- Closes a welding torch's knock sensor, seats its spring and carries three switches.
- Datum: the housing's end face, on the torch axis; angles from the mounting bracket.
- Housing: 84 mm across, 60 mm bore, four M3 threads on a 72 mm circle from 45°.
- Spring: 45 mm across, 38 mm long as fitted, standing on a collar 35 mm inside the housing. It presses with about 400 N, and 535 N in a knock.
- Switches: M5, 26.5 mm from the axis at 80°, 200° and 320°; their shoulders must stand 45 mm from the collar.
- The torch cable's coupling swings within a 37 mm circle.
- Bracket face: flat, 35 mm from the axis.
- Spatter nearby; 400 a year.

Two distances set the heights. The spring seat must lie 38 − 35 = 3 mm outside the housing's face, and the switch shoulders 45 − 35 = 10 mm outside it. The cap is therefore 10 mm thick, with 7 mm left under the spring.

A spigot, 59.95 mm across and 3 mm long, centres the cap in the housing. It also lengthens the switch threads to 13 mm. The spring sits in a 45.6 mm recess. A 38 mm bore clears the swinging coupling.

Almost every surface is round, so the cap is turned from 6061-T6, then drilled and painted. The spigot, the face round it and the switch threads stay bare: a coat of 0.06 mm would make the spigot 60.07 mm across, too large for the bore. One side is milled flat at 34.5 mm, 0.5 mm clear of the bracket. In a knock each of the four M3 screws carries 535 / 4 = 134 N.

The model, in CadQuery:

```python
"""Sensor cap. z runs along the torch axis into the housing, whose end face lies at z = 284.
x points to the bracket, and angles run clockwise as seen from outside."""

import cadquery as cq

CLEAR = {3: 3.4}  # ISO 273, medium

BRACKET_IN = 35
SENSOR_TOP = 284
SENSOR_D = 84
CAP_THICK = 10
SENSOR_BORE = 60
CAP_BORE, SWITCH_R, SWITCH_ANGLE = 38, 26.5, 200
SPRING_D = 45
SPRING_SEAT = SENSOR_TOP - 3

bottom = SENSOR_TOP - CAP_THICK
rim = SENSOR_TOP + 3
bore_r = CAP_BORE / 2
outer_r = SENSOR_D / 2
spigot_r = SENSOR_BORE / 2 - 0.025
spring_r = SPRING_D / 2 + 0.3

# turned section (r, z), with its chamfers
CAP = [
    (bore_r, bottom + 0.5),
    (bore_r + 0.5, bottom),
    (outer_r - 3, bottom),
    (outer_r, bottom + 3),
    (outer_r, SENSOR_TOP - 0.5),
    (outer_r - 0.5, SENSOR_TOP),
    (spigot_r, SENSOR_TOP),
    (spigot_r, rim - 0.3),
    (spigot_r - 0.3, rim),
    (spring_r + 0.3, rim),
    (spring_r, rim - 0.3),
    (spring_r, SPRING_SEAT),
    (bore_r, SPRING_SEAT),
]
cap = cq.Workplane("XZ").polyline(CAP).close().revolve(360, (0, 0), (0, 1))

# screw holes
screw_holes = (
    cq.Workplane("XY", origin=(0, 0, bottom))
    .polarArray(72 / 2, 45, 360, 4)
    .circle(CLEAR[3] / 2)
    .extrude(CAP_THICK + 1)
)

# switches, M5 right through
switches = (
    cq.Workplane("XY", origin=(0, 0, bottom))
    .polarArray(SWITCH_R, SWITCH_ANGLE, 360, 3)
    .circle(5 / 2)
    .extrude(CAP_THICK + 5)
)

# flat for the bracket
sensor_flat = (
    cq.Workplane("YZ", origin=(BRACKET_IN - 0.5, 0, 0))
    .center(0, 312)
    .rect(70, 110)
    .extrude(8)
)

result = cap.cut(screw_holes).cut(switches).cut(sensor_flat)
```
